A motor's safety brake needs a hub that passes 7.8 N m from a friction disc to a 16 mm shaft with a 5 mm key, while the disc stays free to slide as it wears. Counted from the shaft's shoulder, a dust seal for a 25 mm land runs at 4.1 to 8.1 mm, the 7.4 mm thick disc with its 28.15 mm hexagonal hole lies at 8.3 to 15.7 mm, and a circlip sits at 18 mm; beyond the disc a steel plate with a 34 mm hole must pass over the hub. A magnetic angle sensor works right beside the shoulder and must not pick up the brake coil's field; the yearly need is 1,500.

Ordinary steel would lead the coil's field along the shaft to the sensor. Stainless 303 does not, and it turns well, so the hub is turned from bar, the hexagon is milled and the keyway is broached.

The hexagon is 28 mm across flats, 0.15 mm less than the disc's hole, so the disc slides but hardly rattles. Its corners are turned down to 32 mm, which leaves 1 mm all round inside the plate's 34 mm hole. The hexagon is 8.5 mm long and starts at 9.5 mm, so about 5 mm of the disc, which is thinner inside its linings, bears on it. A 1.5 mm chamfer helps the disc on.

The first 9.5 mm are round, 25 mm across, for the seal's lip, with a chamfer that lets the hub slide in through the seal. Over the keyway about 2 mm of wall is left there. The key carries 7.8 / 0.008 = 975 N on about 22 mm² of side, or 44 MPa. The 18 mm length fills the space from shoulder to circlip.

The part in OpenSCAD (millimetres):

```openscad
// Brake hub.

$fn = 96;

LEAD_IN = 0.8;
ROOT = 0.5;  // radius at turned shoulders
HUB_KEY = [5, 5, 16, 3];
HUB_BORE = 16;
HUB_L = 18;
HUB_HEX = 28;
HUB_HEX_L = 8.5;
HUB_D = 32;
DUST_SEAL = [25, 32, 4];

eps = 0.01;

function keyway_top(d, key) = d / 2 - key[3] + key[1] + 0.3;

// The keyway in a hub, on its +x side.
module keyway(d, key, length) {
    width = key[0] + 0.02;
    translate([0, -width / 2, -eps])
        cube([keyway_top(d, key), width, length + 2 * eps]);
}

// The half section of the hub, as (radius, z).
module section() {
    bore = HUB_BORE / 2;
    seal = DUST_SEAL[0] / 2;
    rim = HUB_D / 2;
    shoulder = HUB_L - HUB_HEX_L;

    polygon(concat(
        [
            [bore, 0.4],
            [bore + 0.4, 0],
            [seal - LEAD_IN, 0],
            [seal, LEAD_IN]
        ],
        [for (a = [180:-7.5:90])
            [seal + ROOT + ROOT * cos(a), shoulder - ROOT + ROOT * sin(a)]],
        [
            [rim, shoulder],
            [rim, HUB_L - 1.5],
            [rim - 1.5, HUB_L],
            [bore + 0.3, HUB_L],
            [bore, HUB_L - 0.3]
        ]
    ));
}

difference() {
    intersection() {
        rotate_extrude() section();
        // hexagon, HUB_HEX across flats
        translate([0, 0, -eps])
            cylinder(r = HUB_HEX / 2 / cos(30), h = HUB_L + 2 * eps, $fn = 6);
    }
    keyway(HUB_BORE, HUB_KEY, HUB_L);
}
```
